At the end of a drone's tail boom, a thin shaft comes out and tilts two fins. The part asked for guides that shaft and limits its swing.

- Boom: aluminium tube, 16 mm outside, 14 mm bore, fixed.
- Shaft: 6 mm, stainless steel, on the boom's axis.
- The fins' carrier turns with the shaft, and its face is 5 mm behind the boom's end. A 3 mm steel pin sticks out of it toward the boom, 6.2 mm below the axis, to within 1 mm of the boom's end.
- The fins may tilt 20° each way from level, and no further: beyond that they come near the rotor.
- The servo can push against the stop with 2.5 N m.
- No regular oiling; dust and rain.
- Yearly need: five.

Steel has to turn in it with hardly any oil, and a steel pin has to knock against it, so I take phosphor bronze, turned and reamed from bar.

A 13.94 mm spigot, 10 mm long, is glued into the boom. A 16 mm rim, flush with the tube, fills the gap behind it; it is 4.9 mm thick and leaves 0.1 mm to the carrier. The bore is 6.1 mm, for a free fit on the shaft.

The stop is a notch milled into the rim's lower side, open to the outside. It is 3 mm wide plus 20° of swing each way, so the pin meets a flat wall at each end. It is 4.2 mm deep, 0.3 mm more than the pin reaches, and leaves 1.45 mm of bronze round the bore.

At the stop the pin pushes with 2.5 N m / 6.2 mm = 400 N. A round pin meets a flat wall only along a line, which this force widens to about 0.1 mm: 400 N / (3.9 × 0.1 mm) = 1030 MPa. Drawn phosphor bronze yields at some 350 MPa, but held in by the metal round so narrow a strip it bears about three times that, and the dent stays under 0.001 mm deep.

The shaft's play counts for more. The push shifts the shaft 0.05 mm in its bore, and 0.05 mm / 6.2 mm adds 0.5° of swing. As drawn, the fins can thus reach 20.5°, which is too far: the notch must be cut for 19.5° each way (`FIN_TILT = 19.5`). The glue sees 0.8 MPa.

The part in build123d (millimetres):

```python
"""Boom bush. y upward; the notch under its rim stops the fins at both ends of their tilt."""

import math
from build123d import *

BOTH = (1, -1)
CUT = Mode.SUBTRACT
BOOM_D = 16
BOOM_BORE = 14
BOOM_END = -579
TORQUE_D = 6
TEE_X = -593
TEE_WIDTH = 18
FIN_TILT = 20
FIN_STOP_R = 6.2
FIN_STOP_D = 3


def sin(angle):
    return math.sin(math.radians(angle))


def cos(angle):
    return math.cos(math.radians(angle))


def polar(r, angle, z=0):
    return Vector(r * cos(angle), r * sin(angle), z)


def outline(corners, radius=0, plane=Plane.XY):
    """A sketch through corners (x, y) or (x, y, own radius)."""
    with BuildSketch(plane) as sketch:
        Polygon(*[corner[:2] for corner in corners], align=None)
        for x, y, *own in corners:
            if r := (own or [radius])[0]:
                fillet(sketch.vertices().sort_by_distance((x, y, 0))[0], r)
    return sketch.sketch


def belted(circles, plane=Plane.XY):
    """A sketch of circles (x, y, radius) and the straight tangents from each to the next."""
    with BuildSketch(plane) as sketch:
        for x, y, r in circles:
            with Locations((x, y)):
                Circle(r)
        for (x0, y0, r0), (x1, y1, r1) in zip(circles, circles[1:]):
            way = math.degrees(math.atan2(y1 - y0, x1 - x0))
            side = math.degrees(math.acos((r0 - r1) / math.hypot(x1 - x0, y1 - y0)))
            touching = ((x0, y0, r0, -side), (x1, y1, r1, -side), (x1, y1, r1, side), (x0, y0, r0, side))
            Polygon(*[(x + r * cos(way + a), y + r * sin(way + a)) for x, y, r, a in touching], align=None)
    return sketch.sketch


def slot(a, b, width, plane=Plane.XY):
    return belted([(*a, width / 2), (*b, width / 2)], plane)


def level(z):
    return Plane.XY.offset(z)


def stepped(outer, bore=(), edge=0.3):
    """Corners (r, z) of a turned piece, its edges chamfered. Rows: (d, from, to) or, for a cone, (d, from, to, d at the end)."""
    sides = [[p for d, z0, z1, *end in rows for p in ((d / 2, z0), ((end or [d])[0] / 2, z1))] for rows in (outer, bore or [(0, outer[0][1], outer[-1][2])])]
    corners, chamfered = [Vector(p) for p in dict.fromkeys(sides[0] + sides[1][::-1])], []
    for before, here, after in zip(corners[-1:] + corners, corners, corners[1:] + corners[:1]):
        come, go = here - before, after - here
        size = min(edge, come.length / 3, go.length / 3)
        if here.X and size and come.normalized().cross(go.normalized()).Z > 0.999:
            chamfered += [here - come.normalized() * size, here + go.normalized() * size]
        else:
            chamfered.append(here)
    return [(round(p.X, 3), round(p.Y, 3)) for p in chamfered]


def half_section(corners):
    return outline(corners, plane=Plane.XZ)


BUSH_RIM = BOOM_END - TEE_X - TEE_WIDTH / 2 - 0.1
BOOM_BUSH = stepped([(BOOM_BORE - 0.06, -10, 0), (BOOM_D, 0, BUSH_RIM)], [(TORQUE_D + 0.1, -10, BUSH_RIM)])
STOP_NOTCH = 4  # how far the pin sticks out of the tee, the fins' carrier

floor = level(BUSH_RIM - STOP_NOTCH - 0.2)
with BuildPart() as piece:
    revolve(half_section(BOOM_BUSH), Axis.Z)
    with BuildSketch(floor):
        for r in (FIN_STOP_R - 0.2, BOOM_D / 2):
            SlotArc(Edge.make_circle(r, start_angle=-90 - FIN_TILT, end_angle=-90 + FIN_TILT), FIN_STOP_D)
        for s in BOTH:
            add(slot(*[tuple(polar(r, s * FIN_TILT - 90))[:2] for r in (FIN_STOP_R - 0.2, BOOM_D / 2)], FIN_STOP_D))
    extrude(amount=BUSH_RIM, mode=CUT)

result = piece.part
```
